Two of these side plates, 9.5 mm apart, make the lever of a powered thumb and turn together on a 4 mm pin through a 9.2 mm wide post. An air cylinder with 25 mm of stroke works parallel to the forearm, on a line 24 mm from that pivot, and pulls a link with 145 N to close the thumb through 60°; on the other side of the pivot, a plastic thumb core between the plates takes 2.2 mm tapping screws 16 and 30 mm from it. The pivot pin has to stay fast in the plates while the link's pin, also 4 mm, must come out for service, and four plates are made a year.

The plate is a bell crank: thumb on one side of the pivot, link on the other. I put the link's hole 24 mm from the pivot, at 48° to the forearm with the thumb open. Through 60° it then travels 24 × (cos 48° - cos 108°) = 23.5 mm, inside the cylinder's 25.

DC01 sheet of 2 mm keeps the thumb slim. Each plate carries half of 145 N × 24 mm, about 1.75 N m. Across the pivot hole at least 14 mm of height remains, less the 4 mm hole: some 27 MPa.

The outline is laser-cut, with 7 mm radius round pivot and thumb, 4.5 round the link's hole and a hollow between them. The holes are drilled and reamed in a jig, so that two plates match. The pivot is 3.97 mm, a press fit on its pin; the link's hole is 4.1 mm, so that pin slips out. Two 2.4 mm holes take the core's screws. Blackening follows tumbling.

CAD program (build123d, mm):

```python
"""Thumb plate."""

from math import acos, atan2, cos, degrees, dist, radians, sin
from typing import NamedTuple
from build123d import *

PIPE_THREAD = 9.73  # G1/8, ISO 228
PITCH = {3: 0.5, 4: 0.7, 5: 0.8, 6: 1, 8: 1.25, 10: 1.5, 12: 1.75, PIPE_THREAD: 0.907}
PRESS = 0.03  # a reamed hole under its dowel
DOWN, UP = (0, 0, -1), (0, 0, 1)


class Bore(NamedTuple):
    """A hole from its mouth: drilled, flat-bottomed, tapped, reamed, bored, laser-cut or only sunk; a blind tapped one is drilled on by three pitches."""

    at: tuple
    d: float
    depth: float
    how: str = "drill"
    along: tuple = DOWN
    blind: bool = False
    sink: float = 0

    @property
    def drilled(self):
        return self.depth + (3 * PITCH[self.d] if self.blind and self.how == "tap" else 0)

    @property
    def core(self):
        return round(self.d - PITCH[self.d] + 0.001, 1)


def polar(radius, angle, centre=(0, 0)):
    return centre[0] + radius * cos(radians(angle)), centre[1] + radius * sin(radians(angle))


def bearing_of(a, b):
    return degrees(atan2(b[1] - a[1], b[0] - a[0]))


def facing(point, way, x_dir=None):
    """A frame whose z points that way."""
    return Plane(origin=point, x_dir=x_dir, z_dir=way).location


SIDE_T = 2
PIN_D = 4
PIVOT_PLAY = 0.1
THUMB_CRANK = 24
HORN_EYE_R = 4.5
THUMB_HORN = polar(THUMB_CRANK, 48)
THUMB_KNEE, THUMB_R, THUMB_SCREWS = -30, 7, [(0, -16), (0, -30)]
THUMB_PINS = [(0, 0)]


def side_holes(pins, horn, screws):
    return [*[Bore((*at, SIDE_T), PIN_D - PRESS, SIDE_T, "ream") for at in pins], Bore((*horn, SIDE_T), PIN_D + PIVOT_PLAY, SIDE_T, "ream"), *[Bore((*at, SIDE_T), 2.4, SIDE_T) for at in screws]]


THUMB_PLATE_HOLES = side_holes(THUMB_PINS, THUMB_HORN, THUMB_SCREWS)


def cut_holes(holes):
    cutters = []
    for hole in holes:
        top = max(hole.d, hole.sink) / 2
        section = [(0, -0.5), (top, -0.5), *[(top, 0), (hole.d / 2, top - hole.d / 2)] * bool(hole.sink), (hole.d / 2, hole.depth)]
        if hole.drilled > hole.depth:
            section += [(hole.core / 2, hole.depth), (hole.core / 2, hole.drilled)]
        cutters.append(facing(hole.at, hole.along) * Solid.revolve(polygon([*section, (0, hole.drilled)], Plane.XZ), 360, Axis.Z))
    if cutters:
        add(cutters, mode=Mode.SUBTRACT)


def outward(a, b):
    """The way that a belt's run faces between two circles (x, y, r)."""
    return bearing_of(a, b) - degrees(acos((a[2] - b[2]) / dist(a[:2], b[:2])))


def belt(*circles):
    """The face inside a belt laid anticlockwise round circles (x, y, r); a negative r is a hollow."""
    runs = [[Vector(polar(end[2], outward(a, b), end)) for end in (a, b)] for a, b in zip(circles, circles[1:] + circles[:1])]
    edges = []
    for (start, end), (onward, _) in zip(runs, runs[1:] + runs[:1]):
        edges.append(Edge.make_line(start, end))
        if (onward - end).length > 1e-6:
            edges.append(Edge.make_tangent_arc(end, end - start, onward))
    return Face(Wire(edges))


def polygon(points, plane=Plane.XY):
    face = Face(Wire.make_polygon([plane.from_local_coords(p) for p in points]))
    return face if face.normal_at().dot(plane.z_dir) > 0 else -face


def thumb_plate_outline():
    return belt((0, THUMB_KNEE, THUMB_R), (THUMB_R + 20, -8, -20), (*THUMB_HORN, HORN_EYE_R), (0, 0, THUMB_R))


outline = thumb_plate_outline()
low = 0
thickness = SIDE_T
holes = THUMB_PLATE_HOLES

with BuildPart() as piece:
    extrude(Pos(0, 0, low) * outline, thickness, UP)
    cut_holes(holes)

result = piece.part
```
